This piece lies across two rails of a spraying drone and locates a lift-out tank and a lift-out battery. Datum is the tank's vertical axis at the rails' top face. The rails are 20 mm wide, centred 162 mm to each side, with M4 bolts at 51 and 105 mm fore and aft and one M5 bolt each at 157 mm aft. The tank body is 254 x 184 mm; its shoulders rest 130 to 145 mm to each side and bring down about 360 N at full thrust. The battery is 200 x 102 mm, tapers 0.6° and is centred 157 mm aft. It meets its plug in the last 21 mm of travel, and the contacts forgive 0.8 mm sideways. It hangs by a wider head, which rests 103 to 113 mm to each side and brings down about 190 N at full thrust with the tank empty, when the drone climbs hardest. A latch foot needs two 4.2 mm tapping screws, 139.5 mm to the right as seen from the front, at 151 and 163 mm aft. Gloved hands drop both in, wet with spray; we build 10,000 a year.

Two openings with guides and ribs in one piece call for a moulding, and PA6-GF30 is stiff enough at 2.5 mm. The deck is 344 x 352 mm and lies on both rails. The tank's shoulders press just inside them: 180 N × 14 mm = 2.5 N·m on each side, which bends the plate to about 13 MPa over the tank's 184 mm. The battery's head presses further in: 95 N × 44 mm = 4.2 N·m on each side, or about 39 MPa over the battery's 102 mm. Damp PA6-GF30 breaks at roughly 100 MPa.

- **Tank opening:** 1.8 mm play each side at the deck, because a large hollow tank varies, with a collar 36 mm deep. The collar tapers 0.6° and the tank does not, so 1.4 mm is left at the collar's foot.
- **Battery opening:** 0.5 mm play when seated, inside the contacts' 0.8 mm; the taper opens it to 0.7 mm where the battery meets the plug. Its walls go on down to 120 mm as a channel at each end, so the battery is straight well before it meets the plug. They taper 0.6° with the battery, which also lets the mould open.
- **Lead-in:** a 45° bevel round both openings catches a badly aimed tank.

Ribs brace the collars and end about 0.3 mm short of the rails, which centres the frame between them. Two bosses 11 mm deep take the latch screws.

The part in build123d (millimetres):

```python
"""Bay frame. The origin is on the tank's axis at the deck's top, 2.5 mm above the rails' top face; y points aft and z up."""

import math
from build123d import *

RAIL_X = 162
RAIL_Z = 529
RAIL_W = 20
RAIL_H = 50
RAIL_BOTTOM = RAIL_Z - RAIL_H / 2
DECK_T = 2.5
RIB_ROUND = 0.75
RAIL_BOLT_Y = (157, 250)
LEG_HEAD = Vector(RAIL_X, 78, RAIL_BOTTOM)
SOCKET_SCREW_Y = 27
TANK_HALF = 127
TANK_DEPTH = 184
COLLAR_DEPTH, TANK_PLAY, BATTERY_PLAY, DECK_Y = 36, 1.8, 0.5, (-136, 216)
GUIDE_DEPTH, GUIDE_GAP = 120, 150       # the battery's collar goes on down as a channel at each end
BATTERY_Y = 157
BATTERY = (200, 102, 222)
HEAD = (234, 158, 38)
LATCH_X = HEAD[0] / 2 + 1.5
LATCH_SCREWS, LATCH_BOSS_H = [(21, 6), (21, -6)], 11
Z = Vector(0, 0, 1)
CUT = Mode.SUBTRACT


def tan(angle):
    return math.tan(math.radians(angle))


def both_sides(half):
    return [*half, *((-x, y) for x, y in reversed(half))]


def oblong(w, h, x=0, y=0):
    return [(x - w / 2, y - h / 2), (x + w / 2, y - h / 2), (x + w / 2, y + h / 2), (x - w / 2, y + h / 2)]


def outline(points, r=0, plane=Plane.XY, inset=0):
    """A polygon with round corners, set in all round."""
    with BuildSketch(plane) as sketch:
        Polygon(*points, align=None)
        if r:
            fillet(sketch.vertices(), r)
        if inset:
            offset(amount=-inset, kind=Kind.INTERSECTION)
    return sketch.sketch


def prism(points, z0, z1, r=0, draft=0, inset=0, plane=Plane.XY, mode=Mode.ADD):
    """An outline raised from z0 to z1; with draft it narrows toward z1."""
    first = outline(points, r, plane.offset(z0), inset)
    if draft:
        loft([first, outline(points, r, plane.offset(z1), inset + abs(z1 - z0) * tan(draft))], ruled=True, mode=mode)
    else:
        extrude(first, z1 - z0, dir=plane.z_dir, mode=mode)


def post(at, d, length, way=Z, draft=0, mode=Mode.ADD):
    """A round boss or hole, or a list of them, that starts at d and narrows by its draft."""
    foot = (Align.CENTER, Align.CENTER, Align.MIN)
    with Locations(*(Plane(origin=p, z_dir=way) for p in (at if isinstance(at, list) else [at]))):
        if draft:
            Cone(d / 2, d / 2 - length * tan(draft), length, align=foot, mode=mode)
        else:
            Cylinder(d / 2, length, align=foot, mode=mode)


def rib(a, b, z0, z1, root=2.2, draft=1):
    side = (Vector(b) - Vector(a)).normalized().cross(Z) * root / 2
    prism([(p.X, p.Y) for p in (Vector(a) + side, Vector(b) + side, Vector(b) - side, Vector(a) - side)], z0, z1, draft=draft)


SOCKET_SCREWS = [end * LEG_HEAD.Y + k * SOCKET_SCREW_Y for end in (-1, 1) for k in (-1, 1)]
BAYS = [(oblong(2 * TANK_HALF, TANK_DEPTH), 14, -TANK_PLAY, COLLAR_DEPTH), (oblong(*BATTERY[:2], 0, BATTERY_Y), 8, -BATTERY_PLAY, GUIDE_DEPTH)]  # outline, corner, inset at the deck, depth
GUIDE_NOTCH = both_sides([(GUIDE_GAP / 2 - 25, -COLLAR_DEPTH), (GUIDE_GAP / 2, -GUIDE_DEPTH - 15)])
LATCH_BOSSES = [(LATCH_X + x, BATTERY_Y + y, 0) for x, y in LATCH_SCREWS]


def guide_notch(mode=Mode.ADD):
    """The gap between the battery's two guides."""
    prism(GUIDE_NOTCH, -BATTERY_Y - 56, -BATTERY_Y + 56, 8, plane=Plane.XZ, mode=mode)


with BuildPart() as bay:
    prism(oblong(2 * RAIL_X + RAIL_W, DECK_Y[1] - DECK_Y[0], 0, sum(DECK_Y) / 2), -DECK_T, 0, 8, 2)
    for plan, corner, inset, depth in BAYS:
        prism(plan, -1, -depth, corner, 0.6, inset - DECK_T)
        fillet(bay.edges(Select.NEW), DECK_T / 2)
    guide_notch(CUT)
    with BuildPart():
        for side in (1, -1):
            for y in (130, 190):
                rib((side * (BATTERY[0] / 2 + BATTERY_PLAY + 0.8), y), (side * (RAIL_X - RAIL_W / 2 - 0.3), y), -1, -14, 2)
            for y in (-66, -22, 22, 66):
                rib((side * (TANK_HALF + TANK_PLAY + 0.8), y), (side * (RAIL_X - RAIL_W / 2 - 0.3), y), -1, -20, 2)
        post(LATCH_BOSSES, 2.1 * 4.2, LATCH_BOSS_H, -Z, 1)
    fillet(bay.edges(Select.NEW), RIB_ROUND)
    for y, d in [*((y, 4.5) for y in SOCKET_SCREWS), (RAIL_BOLT_Y[0], 5.5)]:
        post([(side * RAIL_X, y, 0) for side in (1, -1)], d, DECK_T, -Z, mode=CUT)
    post(LATCH_BOSSES, 0.86 * 4.2, LATCH_BOSS_H, -Z, 0.5, CUT)
    for plan, corner, inset, depth in BAYS:
        prism(plan, 0, -depth, corner, 0.6, inset, mode=CUT)
        prism(plan, 0, -2.7, corner, 45, inset - 2.3, mode=CUT)

result = bay.part
```
